Round a robot's power button there should be a glowing ring, which also guides the button.

Datum: the front face of the button's circuit board, on the button's axis, z outwards. Lamps on the board shine forwards. The chest has a 32.2 mm hole, and its curved skin lies about 15.6 mm out at the centre. Posts in the chest end at z = 2, at x = ±22; 2.2 mm screws come through the board into them.

The button cap is 22 mm across and slides 0.8 mm inwards. A flange on it, 24.6 mm across, has its front at z = 6.5 when released and must be stopped there. A key 2 mm wide on its lower side stops it turning. A press takes 3 N, but thumbs will miss and push on the ring. Deliver 30,000 a year.

Light has to pass from the board to the chest, so this is a moulded ring of translucent polycarbonate, which also stands up to stray thumbs.

Its face follows the chest's curve but lies 0.5 mm lower, so a small mismatch does not show as a step. The ring is hollow behind this face. That leaves about 2 mm of material for the light to cross evenly, and avoids a thick lump that would sink.

The bore is 22.4 mm, which gives the cap 0.2 mm all round. Its wall ends at z = 6.5; behind that, bore and hollow are one room 29 mm across, which clears the flange. The end of the wall, 1.3 mm wide, is the cap's outer stop. A 2.4 mm keyway takes its key.

Two ears, 7 mm wide and 2 mm thick, fill the space between board and posts. The board's own screws clamp them, so the ring needs no fixings of its own.

The model, in CadQuery:

```python
"""Button ring. A light guide round the cap, a little below the chest."""

import math
import cadquery as cq

INNER_WALL = 2.0
GAP = 0.2  # between mouldings that show
SMALL_HOLE = 2.5
EGG = [(84, 5), (93, 19), (99, 44), (102, 82), (98, 120), (87, 150), (70.5, 175), (50.8, 191)]  # radius, height
BUTTON_Z = 121.5
RING_D = 32
RING_SUNK = 0.5
CAP_D = 22
BUTTON_SEAT = 82
BUTTON_SCREW_X = 22
CAP_FLANGE = 6.5


def turned(profile):
    """A profile of (radius, z), turned about an upright axis."""
    return cq.Workplane("XZ").polyline(profile).close().revolve(360, (0, 0), (0, 1))


def egg_line(inset):
    """Points (radius, height) along the body's profile, so far inside it."""
    line = cq.Edge.makeSpline([cq.Vector(r, 0, z) for r, z in EGG])
    points = []
    for k in range(17):
        spot, along = line.positionAt(k / 16), line.tangentAt(k / 16)
        points.append((spot.x - along.z * inset, spot.z + along.x * inset))
    return points


def chest(inset):
    """The body's skin as the button sees it."""
    points = egg_line(inset)
    return (
        cq.Workplane("XZ")
        .spline(points)
        .lineTo(0, points[-1][1])
        .lineTo(0, points[0][1])
        .close()
        .revolve(360, (0, 0), (0, 1))
        .translate((0, BUTTON_SEAT, -BUTTON_Z))
        .rotate((0, 0, 0), (1, 0, 0), -90)
    )


def cap_keyway():
    length = CAP_D / 2 + 2
    return (
        cq.Workplane("XY")
        .box(2.4, length, CAP_FLANGE + 2.5, centered=(True, False, False))
        .translate((0, -length, 0))
    )


bore = CAP_D / 2 + GAP
top_radius = RING_D / 2 - 25 * math.tan(math.radians(0.6))

outside = turned([(0, 0), (RING_D / 2, 0), (top_radius, 25), (0, 25)]).intersect(chest(RING_SUNK))
hollow = turned(
    [(bore + 1.2, 0), (RING_D / 2 - 1.4, 0), (RING_D / 2 - 1.7, 25), (bore + 1.5, 25)]
).intersect(chest(INNER_WALL + RING_SUNK))
cap_bore = turned(
    [(0, 0), (bore + 1.6, 0), (bore + 1.6, CAP_FLANGE), (bore, CAP_FLANGE), (bore + 0.25, 25), (0, 25)]
)

ears = (
    cq.Workplane("XY")
    .slot2D(2 * BUTTON_SCREW_X + 7, 7)
    .pushPoints([(-BUTTON_SCREW_X, 0), (BUTTON_SCREW_X, 0)])
    .circle(SMALL_HOLE / 2)
    .extrude(INNER_WALL)
    .cut(cq.Workplane("XY").circle(RING_D / 2 - 1).extrude(INNER_WALL))
)

result = outside.cut(hollow).cut(cap_bore).cut(cap_keyway()).union(ears)
```
